This is the left side frame of a cart, between casters and deck. It carries half of about 140 kg, and everything inside the cart screws to it.

Heights are from the floor, y from mid-depth to the rear. The frame's inner face is the datum for "out".
- Height 190 to 886, depth 606, at most 120 out. A caster channel closes the bottom and a cap the top; both are welded in.
- From inside, M6: shelf at y -150 and -30, height 286; bay panel at y 19, heights 300, 490 and 840; bay floor at y 70 and 260, height 541.
- From inside, M4: keyboard slide at y -271 and -41, height 724.
- M5 earth stud: y 250, height 760.
- Front and rear, M8 screws pass into a side panel, 87 out, heights 568 and 852.
- Front, M8 for the deck: 37 out, height 852.
- Rear, M6 for a cover: 18 out, heights 660 and 840.

25 a year.

About 700 N on a frame this large is a light load, so the screw positions and the folding decide the shape. I make it a channel of 2 mm DC01 steel, laser-cut and folded twice: a wall 606 deep and 696 high, with a 117 mm flange at front and rear. The full section is about 1,680 mm², so the weight gives under 1 MPa.

The open side faces outward. All inside fittings then land on one flat wall, and the side panel closes the frame.

A 2 mm wall is too thin for good threads, and the back of it is out of reach once the side panel is on. The M4, M6 and deck M8 points therefore get holes for self-clinching nuts: 5.4, 8.7 and 10.5 mm. The side panel's screws only pass through, in 9 mm holes. The earth stud is clinched into a 5 mm hole.

The part in FreeCAD (millimetres):

```python
"""Left leg."""

import FreeCAD as App
import Part
from FreeCAD import Vector

FRAME_T = 2
LEG_IN, LEG_W, LEG_Y, LEG_Z = 338, 117, 303, 190
APRON_BOLT = (375, 852)
PANEL_BOLTS = [(425, 852), (425, 568)]
SHELF_BOLTS = [(-150, 286), (-30, 286)]
BAY_TOP = 886
BAY_PANEL_BOLTS = [(19, 300), (19, 490), (19, 840)]
BAY_FLOOR_BOLTS = [(70, 541), (260, 541)]
COVER_BOLTS = [(356, 660), (356, 840)]
RUNNER_Y = -301
RUNNER_Z = 724
RUNNER_SCREWS = (30, 260)
WALL_STUD = (250, 760)
STUD_HOLE = 5
CLEAR = {3: 3.4, 4: 4.5, 5: 5.5, 6: 6.6, 8: 9}
CLINCH = {4: (5.4, 7.9, 2), 6: (8.7, 11, 4), 8: (10.5, 12.7, 5.5)}  # hole, body, height
RIGHT = Vector(1, 0, 0)
BACK = Vector(0, 1, 0)
FRONT = Vector(0, -1, 0)


def drill(d, depth, way, points):
    return [Part.makeCylinder(d / 2, depth, Vector(*p), way) for p in points]


def rounded_block(inset, radius):
    """The leg's envelope, set in from its web and flanges, with its two upright web edges rounded."""
    y = LEG_Y - inset
    block = Part.makeBox(LEG_W - inset, 2 * y, BAY_TOP - LEG_Z, Vector(inset, -y, LEG_Z))
    corners = [e for e in block.Edges
               if abs(e.CenterOfMass.x - inset) < 0.001 and abs(abs(e.CenterOfMass.y) - y) < 0.001]
    return block.makeFillet(radius, corners)


LEG_BOLTS = SHELF_BOLTS + BAY_PANEL_BOLTS + BAY_FLOOR_BOLTS
RUNNER_BOLTS = [(RUNNER_Y + y, RUNNER_Z) for y in RUNNER_SCREWS]


def make_right_leg():
    leg = rounded_block(0, 2 * FRAME_T).cut(rounded_block(FRAME_T, FRAME_T))
    holes = drill(CLINCH[6][0], FRAME_T, RIGHT, [(0, y, z) for y, z in LEG_BOLTS])
    holes += drill(CLINCH[4][0], FRAME_T, RIGHT, [(0, y, z) for y, z in RUNNER_BOLTS])
    holes += drill(STUD_HOLE, FRAME_T, RIGHT, [(0, *WALL_STUD)])
    holes += drill(CLEAR[8], 2 * LEG_Y, BACK, [(x - LEG_IN, -LEG_Y, z) for x, z in PANEL_BOLTS])
    holes += drill(CLINCH[8][0], FRAME_T, BACK, [(APRON_BOLT[0] - LEG_IN, -LEG_Y, APRON_BOLT[1])])
    holes += drill(CLINCH[6][0], FRAME_T, FRONT, [(x - LEG_IN, LEG_Y, z) for x, z in COVER_BOLTS])
    return leg.cut(holes).removeSplitter()


right = make_right_leg()

result = right.mirror(Vector(0, 0, 0), Vector(1, 0, 0))
Part.show(result)
```
